Two of these arms carry a pool robot on its caddy. The datum is the floor below the joint with the caddy's tower; x points forward. The tower's flat face has a 12.1 mm peg at z 54 on the arm's middle plane, and M6 bolts from behind at z 45, 14 mm each side, and z 63, 27 mm each side. The robot's flat underside rests at x 90, z 106 and at x 266, z 110, and is clear for 24 mm each side of the middle plane. Its brushes and tracks must hang free, to z 92 at x 6, z 94 at x 178 and z 99 at x 350. Parked, the arm's front end stands on the floor. Tilted for rolling, it hangs from the tower alone, with 100 N of wet robot 178 mm out, double over a kerb. Wet floors, sun; 24,000 a year, for either side.

Tilted, the joint carries 100 N x 178 mm = 17.8 N m. A polypropylene channel, 120 mm wide, about 52 mm deep there and open below, has a section modulus of about 5,100 mm³. That is 3.5 MPa, or 7 MPa over a kerb, low enough for polypropylene, and the open side lets water out and the mould's core in.

The top stays between z 76 and 81, at least 15 mm under brushes and tracks. Only two saddles, 44 x 40 mm on top, rise to the robot's underside. The front end comes down to the floor as a ribbed foot.

The end wall has a hole for the peg, which locates the arm, and four bolt holes. Behind each is a pocket where a lock nut is pushed up and can't turn, so one person can drive the bolts. Ribs run from the two lower pockets to the second cross rib and lead the bolts' pull into the channel. Walls are 3.4 mm.

The model, in build123d:

```python
"""Rail. z counts from the floor; x = 0 lies 156 mm ahead of the joint with the tower, whose face is at x = -156."""

import math
from functools import cache
from build123d import *

ROBOT_AT, ROBOT_LEAN = (22, 0, 96), 1.2  # it leans back on the caddy
SIDES = (1, -1)
CLEAR_6 = 6.6
FLOOR_Z = 12
CADDY_WALL = 3.4
RAIL_HALF = 60
RAIL_BACK = -156
RAIL_LOW = 24
RAIL_TOP = 78
FOOT_X = 218
FOOT_RIBS = 7
RAIL_BOLTS, RAIL_PEG = [(y * s, z) for y, z in ((14, 45), (27, 63)) for s in SIDES], (0, 54)
RAIL_BAND, FOOT_PANEL = (46, 58), (47.5, 62)  # height of the band on each flank, at the back and in front; half width and top of the foot's panel
SADDLE_X = 88  # the robot's underside rests so far before and behind the robot's middle, so that the brushes hang free
RAIL_RIBS, RAIL_RIB_LOW = (-110, -25, 50, 150), 48


def plane(axis, at):
    """The sketch plane across an axis; its coordinates are the other two in alphabetical order."""
    return {"x": Plane.YZ.offset(at), "y": Plane.XZ.offset(-at), "z": Plane.XY.offset(at)}[axis]


def outline(corners):
    """A flat face through corners (u, v), rounded where a radius follows."""
    with BuildSketch() as sketch:
        Polygon(*[c[:2] for c in corners], align=None)
        for u, v, r in (c for c in corners if len(c) > 2 and c[2] > 0):
            fillet(sketch.vertices().sort_by_distance((u, v, 0))[0], r)
    return sketch.face()


def rect(u0, u1, v0, v1, r=0):
    return [(u0, v0, r), (u1, v0, r), (u1, v1, r), (u0, v1, r)]


def both_sides(corners):
    """Corners at u >= 0, followed by their mirror images."""
    return [*corners, *[(-c[0], *c[1:]) for c in corners[::-1] if c[0]]]


def inset(corners, by):
    """Anticlockwise corners with every side moved inward."""
    moved = []
    for a, b, c in zip(corners[-1:] + corners[:-1], corners, corners[1:] + corners[:1]):
        p, q = (Vector(f[1] - t[1], t[0] - f[0]).normalized() for f, t in ((a, b), (b, c)))
        shift = (p + q) * (by / (1 + p.dot(q)))
        radius = max(b[2] - math.copysign(1, p.cross(q).Z) * by, 0.5) if len(b) > 2 and b[2] else 0
        moved.append((b[0] + shift.X, b[1] + shift.Y, radius))
    return moved


def slope(length, angle):
    return abs(length) * math.tan(math.radians(angle))


def prism(axis, a, b, shape):
    """Corners, or a face, extruded along an axis from a to b."""
    face = shape if isinstance(shape, Face) else outline(shape)
    return Solid.extrude(plane(axis, a) * face, plane(axis, b).origin - plane(axis, a).origin)


def taper(axis, *levels):
    """A ruled loft through levels (place on the axis, corners or a face)."""
    faces = [plane(axis, at) * (shape if isinstance(shape, Face) else outline(shape)) for at, shape in levels]
    return Solid.make_loft([f.outer_wire() for f in faces], ruled=True)


def pad(axis, a, b, corners, draft=1.0):
    """A drafted extrusion that has its full size at a and narrows toward b."""
    return taper(axis, (a, corners), (b, inset(corners, math.copysign(slope(b - a, abs(draft)), draft))))


def rod(a, b, d, end=None):
    """A cylinder, or a cone that ends at another diameter, from point to point."""
    way = Vector(b) - Vector(a)
    base = Plane(a, z_dir=way)
    return Solid.make_cone(d / 2, end / 2, way.length, base) if end and end != d else Solid.make_cylinder(d / 2, way.length, base)


def peg(axis, a, b, spot, d, draft=0.0):
    """A boss or hole along an axis, of diameter d at a; with draft it narrows toward b."""
    return rod(*(plane(axis, at).from_local_coords(spot) for at in (a, b)), d, d - 2 * slope(b - a, draft))


ROBOT = Pos(ROBOT_AT) * Rot(0, -ROBOT_LEAN, 0)


@cache
def rail_form(depth=0.0):
    """The rail with its foot and saddles; with depth, the room in it, open below."""
    low, half = -2 - 4 * depth, RAIL_HALF - depth
    side = inset([(RAIL_BACK - 0.19 * depth, -20), (FOOT_X - 8, -20), (FOOT_X - 11, 26), (FOOT_X - 36, RAIL_TOP + 3, 26), (RAIL_BACK + 0.1 * depth, RAIL_TOP - 2)], depth)
    with BuildPart() as rail:
        add(prism("y", -80, 80, side))
        add(prism("x", -200, 300, both_sides([(half + 0.5, low), (half - 3, 100)])), mode=Mode.INTERSECT)
        brows = [e for e in rail.edges() if abs(e.center().Y) > 40 and e.bounding_box().max.Z > 5 and e.center().X > RAIL_BACK + 20]
        fillet(brows, 12 - depth)
        for x in (SADDLE_X, -SADDLE_X):
            add(ROBOT * pad("z", FLOOR_Z - depth, -32, inset(rect(x - 22, x + 22, -20, 20, 8), depth), -10))
    return rail.part


def under_rail(lift=0.0):
    arch = [(-300, RAIL_LOW - 7), (152, RAIL_LOW + 17, 16), (168, 0), (300, 0)]
    return prism("y", -150, 150, [(-300, -80), *[(c[0], c[1] + lift, *c[2:]) for c in arch], (300, -80)])


def nut_pocket(x, y, z, top):
    """A sleeve inside a wall, open below: an M6 lock nut is pushed up to its rib and can't turn"""
    mouth = rect(x - 2, x + 10.5, y - 5.2, y + 5.2)
    with BuildPart() as pocket:
        add(pad("z", z - 7, top, inset(mouth, -1.7), -0.55))
        add(pad("z", z - 7, top, mouth, 0.55), mode=Mode.SUBTRACT)
        add(pad("z", z + 5.9, top, rect(x - 3, x + 11.5, y - 0.7, y + 0.7), -0.55))
    return pocket.solid()


def rail_stringer(y, z):
    """A rib that ties a nut's pocket to the cross ribs"""
    start = RAIL_BACK + CADDY_WALL + 11.5
    side = [(start, z - 7), (start + 4, z - 7), (RAIL_RIBS[1] - 4, RAIL_RIB_LOW), (RAIL_RIBS[1], RAIL_RIB_LOW), (RAIL_RIBS[1], 120), (start, 120)]
    return prism("y", -80, 80, side) & pad("z", z - 7, 120, rect(RAIL_BACK, 0, y - 0.8, y + 0.8), -0.52)


step = (2 * RAIL_HALF - 22) / (FOOT_RIBS - 1)
band = [(RAIL_BACK + 5, -20), (FOOT_X - 21, -20), (FOOT_X - 24, 24), (FOOT_X - 41, RAIL_BAND[1], 18), (RAIL_BACK + 7, RAIL_BAND[0])]
brow = FOOT_X - 11 - 25 * (FOOT_PANEL[1] - 26) / (RAIL_TOP - 23)  # x of the sloping front at the panel's top
panel = [(FOOT_X - 11, 0), (FOOT_X - 8.6, 0), (FOOT_X - 10.2, 26), (brow + 0.8, FOOT_PANEL[1]), (brow - 1.5, FOOT_PANEL[1]), (FOOT_X - 13, 26)]
with BuildPart() as room:
    add(rail_form(CADDY_WALL))
    add([nut_pocket(RAIL_BACK + CADDY_WALL, y, z, RAIL_TOP) for y, z in RAIL_BOLTS], mode=Mode.SUBTRACT)
    for x in RAIL_RIBS:  # cross ribs
        add(prism("y", -80, 80, [(x - 0.8, RAIL_RIB_LOW), (x + 0.8, RAIL_RIB_LOW), (x + 1.3, 90), (x - 1.3, 90)]), mode=Mode.SUBTRACT)
    add([rail_stringer(*spot) for spot in RAIL_BOLTS[:2]], mode=Mode.SUBTRACT)
with BuildPart() as rail:
    add(rail_form())
    add(prism("y", -80, 80, band) & prism("x", -200, 300, both_sides([(RAIL_HALF + 1.2, -2), (RAIL_HALF - 2.3, 100)])))
    add(prism("y", -FOOT_PANEL[0], FOOT_PANEL[0], panel))
    for y in (step * (k - (FOOT_RIBS - 1) / 2) for k in range(FOOT_RIBS)):
        add(taper("z", (0, rect(FOOT_X - 11, FOOT_X, y - 1.5, y + 1.5)), (27, rect(FOOT_X - 14, FOOT_X - 10, y - 1, y + 1))))
    add(pad("z", 0, 3, rect(FOOT_X - 11, FOOT_X + 0.5, 8 - RAIL_HALF, RAIL_HALF - 8), 3))
    add([room.part, under_rail()], mode=Mode.SUBTRACT)
    add([peg("x", RAIL_BACK - 5, RAIL_BACK + 8, spot, CLEAR_6) for spot in RAIL_BOLTS], mode=Mode.SUBTRACT)
    add(peg("x", RAIL_BACK - 5, RAIL_BACK + 8, RAIL_PEG, 12.3), mode=Mode.SUBTRACT)

result = rail.part
```
